- Job: guide a robot's cables up through the grease-filled middle of its turning waist, and keep the grease away from them.
- Datum: the seat sunk into the base's deck, height 0, on the waist's axis.
- Base: a 62 mm bore, with a 0.8 mm chamfer at its mouth, runs from this seat down to −30. The tube stands still in it.
- A gear shaft of 68 mm bore turns round the tube from 85 to 172. Below it, a fixed flange has a 66 mm bore.
- A shaft seal, 62 x 80 x 8, turns with the robot at heights 174 to 182. The part above it begins at 189.
- Cable bushes with 54 mm spigots enter both ends; the upper one turns.
- Motion: ±175° at up to 60°/s. Loads: seal friction and cable weight only.
- 120 a year.

The tube must fit inside a 68 mm turning bore and still pass a 54 mm bush. I take 65 mm outside and 56 mm inside: 1.5 mm of gap to the gear shaft, 0.5 mm to the fixed flange, 1 mm round each spigot, and a 4.5 mm wall.

Loads are small, so S355 seamless tube will do. It is machined outside only; nothing runs on the bore, which stays as drawn. After turning, the seal's land is plunge-ground to Ra 0.2 to 0.8 µm, because the fine thread that turning leaves can carry grease past the lip.

The foot is turned to 62.06 mm, which gives 0.06 mm of grip in the base, so no screws or sealing ring are needed in the grease room. The step up to 65 mm ends the press stroke at the seat. It overlaps the bore by 1.5 mm a side, of which the chamfer of the bore's mouth takes 0.8 mm. Another 0.8 mm on the step would leave no flat, so the step's chamfer is only 0.2 mm, and a flat ring 0.5 mm wide bears on the seat. The foot stops at −28, just inside the bore.

From 158 to the top at 187 the outside is 62 mm, to suit the seal. That leaves 2 mm below the part above. A chamfer at the foot leads the tube into the base. The one at the top leads the seal's lip onto its land. A 0.8 mm chamfer would start at 60.4 mm, and the lip needs about 58 mm, or it can fold and let grease through. So this chamfer is 2 mm deep and 4.3 mm long (25°); it ends at 182.7, 0.7 mm above the seal. The bore's top edge is broken by 0.2 mm only, to leave 0.8 mm of end face.

CAD program (FreeCAD, mm):

```python
"""Cable tube. Z points up, and Z = 0 lies 156 mm below the brief's datum."""

import FreeCAD as App
import Part
from FreeCAD import Vector

LEAD_IN = 0.8
SMALL_EDGE = 0.2  # leaves a flat under the step, and an end face at the top
SEAL_LEAD = (2, 4.3)  # depth and length of the chamfer that leads in the seal's lip, 25 degrees
DECK_UNDER = 126
WAIST_SEAT = 156  # the seat sunk into the base's deck: the brief's height 0
TUBE_D, TUBE_BORE, TUBE_SEAT, TUBE_LAND = 65, 56, 62, 62
DISC_TOP = 345
GEAR_BEARING_Z = (241, 318)

TUBE_TOP, TUBE_LAND_Z, TUBE_FOOT = DISC_TOP - 2, GEAR_BEARING_Z[1] - 4, DECK_UNDER + 2
SEAT_R = (TUBE_SEAT + 0.06) / 2

# Three edges differ from LEAD_IN: the seal's lead-in, the step's underside and the bore's top
OUTSIDE = [
    (TUBE_LAND / 2 - SEAL_LEAD[0], TUBE_TOP),
    (TUBE_LAND / 2, TUBE_TOP - SEAL_LEAD[1]),
    (TUBE_LAND / 2, TUBE_LAND_Z),
    (TUBE_D / 2 - LEAD_IN, TUBE_LAND_Z),
    (TUBE_D / 2, TUBE_LAND_Z - LEAD_IN),
    (TUBE_D / 2, WAIST_SEAT + SMALL_EDGE),
    (TUBE_D / 2 - SMALL_EDGE, WAIST_SEAT),
    (SEAT_R, WAIST_SEAT),
    (SEAT_R, TUBE_FOOT + LEAD_IN),
    (SEAT_R - LEAD_IN, TUBE_FOOT),
]
BORE = [
    (TUBE_BORE / 2 + SMALL_EDGE, TUBE_TOP),
    (TUBE_BORE / 2, TUBE_TOP - SMALL_EDGE),
    (TUBE_BORE / 2, TUBE_FOOT + LEAD_IN),
    (TUBE_BORE / 2 + LEAD_IN, TUBE_FOOT),
]

points = [Vector(r, 0, z) for r, z in BORE + OUTSIDE[::-1]]
profile = Part.Face(Part.makePolygon(points + points[:1]))

result = profile.revolve(Vector(0, 0, 0), Vector(0, 0, 1), 360)
Part.show(result)
```
